One strip joins a leg brace's calf section to the ankle drive and sets its length in 10 mm steps. Distances run down from the knee (mm) with the ankle at 460: the calf section's channel, 30.4 wide and 5.3 deep, spans 96 to 200 and holds a lock pin at 131 (collar 7.9, neck 4.9) and a 3 mm end-stop pin at 158, 9.5 ahead of the middle and 2 into the channel from the leg side; clamp screws at 128 and 195 push the strip forward with 1,000 N each; the drive's mounting face lies 10 nearer the leg than the strip's outer face in the channel, with M5 threads at 314 and 338 and two 4 mm dowels at 326, 9 either side. From there the strip moves 40 up and 20 down, bears 45 Nm edgewise, meets sweat, and anchors a 7 mm cable bundle above the drive; five a year.

The channel suggests a 30 × 5 mm strip. It has to be set over by 10 mm, so I choose 5052-H32, which bends cold at an 8 mm radius where the strongest alloys would crack. It is laser-cut, bent twice by 15°, then milled and drilled, and anodised against sweat.

The first bend starts at 243. With the strip 40 mm up, that is still 3 mm below the channel.

Seven 8.5 mm holes take the lock pin's collar, and a 5.5 mm slot joins them for its neck. A groove 3.6 mm wide ends the travel against the stop pin. It is only 2.5 mm deep, so metal remains behind the front edge, which bears on the channel. That edge is the weak spot: under clamp and 45 Nm I estimate 184 MPa, against a typical yield of 193, still to be tested. The sheet is guaranteed only about 160, which is too little, so it must be bought with a certificate that shows at least 193.

The M5 screws are countersunk on the leg side. The dowel holes are reamed together with the drive's plate, so the dowels fit without play. Two 3.2 mm holes on the slope take the cable tie.

CAD program (build123d, mm):

```python
"""Upright: X runs down from its top end, 96 below the knee, Y to the rear, and Z outward from the leg side of its upper length."""

import math
from build123d import *

SHANK_LENGTH = 460
LENGTH_RANGE, LOCK_PITCH = (-40, 20), 10  # 420 to 480 from knee to ankle
CLEARANCE = {2: 2.4, 2.5: 2.9, 3: 3.4, 4: 4.5, 5: 5.5}
SINK = 2.24  # ISO 10642 head, in diameters
DRIVE_Z = 60
TAB_SCREWS = [(0, 122), (0, 146)]
TAB_DOWELS = [(-9, 134), (9, 134)]
DOWEL_D = 4
UPRIGHT_W, UPRIGHT_T, UPRIGHT_Z, UPRIGHT_TOP, UPRIGHT_END, UPRIGHT_CORNER = 30, 5, 65, 96, 376, 4
HARNESS_D = 7.2
HARNESS_TIE = (2.5, 1)
ANCHOR_AT = 28
TIE_BITE = 0.2
ANCHOR_D, ANCHOR_HOLE = HARNESS_D - TIE_BITE, 3.2  # the cable tie is threaded through the upright
JOGGLE_AT, JOGGLE_ANGLE, JOGGLE_R = 243, 15, 8
LOCK_AT = 131
LOCK_HOLE = 8.5
LOCK_SLOT = 5.5
TRAVEL_PIN, TRAVEL_PIN_AT, GROOVE_W, GROOVE_DEPTH = (3, 6), (-9.5, -158), 3.6, 2.5  # a pin in a groove of the upright's leg side ends the travel where the lock's end holes are in line


def polar(r, angle, at=(0, 0)):
    return at[0] + r * math.cos(math.radians(angle)), at[1] + r * math.sin(math.radians(angle))


def raised(sketch, z0, z1, mode=Mode.ADD):
    extrude(sketch.moved(Pos(0, 0, z0)), z1 - z0, dir=(0, 0, 1), mode=mode)


def pad(w, h, r=0, at=(0, 0)):
    with BuildSketch() as s:
        with Locations(at):
            RectangleRounded(w, h, r) if r else Rectangle(w, h)
    return s.sketch


def section(points):
    """A half section (radius, z), for revolving about Z."""
    with BuildSketch(Plane.XZ) as s:
        Polygon(*points, align=None)
    return s.sketch


def turned(points):
    with BuildPart() as p:
        revolve(section(points), Axis.Z)
    return p.part


def cut_at(places, tool):
    with Locations(*places):
        add(tool, mode=Mode.SUBTRACT)


def bored(places, d, z0, z1, lead=0):
    """Round holes from z0 down or up to z1, with a lead-in at z0."""
    way = math.copysign(lead, z1 - z0)
    mouth = [(d / 2 + lead, z0), (d / 2, z0 + way)] if lead else [(d / 2, z0)]
    cut_at(places, turned([(0, z0), *mouth, (d / 2, z1), (0, z1)]))


def sunk(places, d, z0, z1):
    """Clearance holes with a countersink at z0 for ISO 10642 heads."""
    bored(places, CLEARANCE[d], z0, z1, (SINK * d - CLEARANCE[d]) / 2)


def strip(start, heading, legs, t):
    """The edge view of a bent strip. Legs are lengths, or (inner radius, angle to the left); the thickness lies to the right."""
    with BuildSketch() as s:
        with BuildLine():
            here = start
            Line(here, polar(t, heading - 90, here))
            for leg in legs:
                if isinstance(leg, tuple):
                    r, angle = leg
                    side = math.copysign(90, angle)
                    near, far = (r, r + t) if angle > 0 else (r + t, r)
                    centre = polar(near, heading + side, here)
                    for radius in (near, far):
                        CenterArc(centre, radius, heading - side, angle)
                    heading += angle
                    here = polar(near, heading - side, centre)
                else:
                    there = polar(leg, heading, here)
                    Line(here, there)
                    Line(polar(t, heading - 90, here), polar(t, heading - 90, there))
                    here = there
            Line(here, polar(t, heading - 90, here))
        make_face()
    return s.sketch


def joggle(offset, t):
    """The straight between the two bends that set a strip over by offset, and the length that the whole set takes."""
    angle, arcs = math.radians(JOGGLE_ANGLE), 2 * JOGGLE_R + t
    slope = (offset - arcs * (1 - math.cos(angle))) / math.sin(angle)
    return slope, arcs * math.sin(angle) + slope * math.cos(angle)


JOGGLE = UPRIGHT_Z + UPRIGHT_T - DRIVE_Z
JOGGLE_SLOPE, JOGGLE_RUN = joggle(JOGGLE, UPRIGHT_T)
UPRIGHT_LEGS = [JOGGLE_AT - UPRIGHT_TOP, (JOGGLE_R, -JOGGLE_ANGLE), JOGGLE_SLOPE, (JOGGLE_R, JOGGLE_ANGLE), UPRIGHT_END - JOGGLE_AT - JOGGLE_RUN]
UPRIGHT_HOLES, UPRIGHT_PINS = ([(SHANK_LENGTH - UPRIGHT_TOP - s, x) for x, s in some] for some in (TAB_SCREWS, TAB_DOWELS))
ON_SLOPE = Pos(JOGGLE_AT - UPRIGHT_TOP, 0, -JOGGLE_R) * Rot(0, JOGGLE_ANGLE, 0) * Pos(0, 0, JOGGLE_R)
ANCHOR_HOLES = [ON_SLOPE * Pos(ANCHOR_AT, side * (ANCHOR_D + HARNESS_TIE[1]) / 2, UPRIGHT_T) for side in (-1, 1)]


def lock_slot():
    # A row of holes for the lock pin's collar, joined by a slot for its neck
    xs = [LOCK_AT - UPRIGHT_TOP - s for s in range(LENGTH_RANGE[0], LENGTH_RANGE[1] + 1, LOCK_PITCH)]
    with BuildSketch() as s:
        add(pad(xs[0] - xs[-1], LOCK_SLOT, at=((xs[0] + xs[-1]) / 2, 0)))
        with Locations(*[(x, 0) for x in xs]):
            Circle(LOCK_HOLE / 2)
    return s.sketch


def travel_groove():
    # Its ends meet the travel pin, and its floor backs the front edge, which bears on the channel
    with BuildSketch() as s:
        with Locations((-TRAVEL_PIN_AT[1] - UPRIGHT_TOP - sum(LENGTH_RANGE) / 2, TRAVEL_PIN_AT[0])):
            SlotOverall(LENGTH_RANGE[1] - LENGTH_RANGE[0] + TRAVEL_PIN[0], GROOVE_W)
    return s.sketch


length = UPRIGHT_END - UPRIGHT_TOP
with BuildPart() as p:
    extrude(Plane.XZ * strip((0, UPRIGHT_T), 0, UPRIGHT_LEGS, UPRIGHT_T), UPRIGHT_W / 2, both=True)
    fillet([e for e in p.edges().filter_by(Axis.Z) if min(e.center().X, length - e.center().X) < 0.1], UPRIGHT_CORNER)
    raised(lock_slot(), 0, UPRIGHT_T, Mode.SUBTRACT)
    raised(travel_groove(), 0, GROOVE_DEPTH, Mode.SUBTRACT)
    sunk(UPRIGHT_HOLES, 5, -JOGGLE, 0)
    bored(UPRIGHT_PINS, DOWEL_D, -JOGGLE, 0)  # ISO 2338 dowels; H7, reamed together with the drive plate
    bored(ANCHOR_HOLES, ANCHOR_HOLE, 1, -UPRIGHT_T - 1)

result = p.part
```
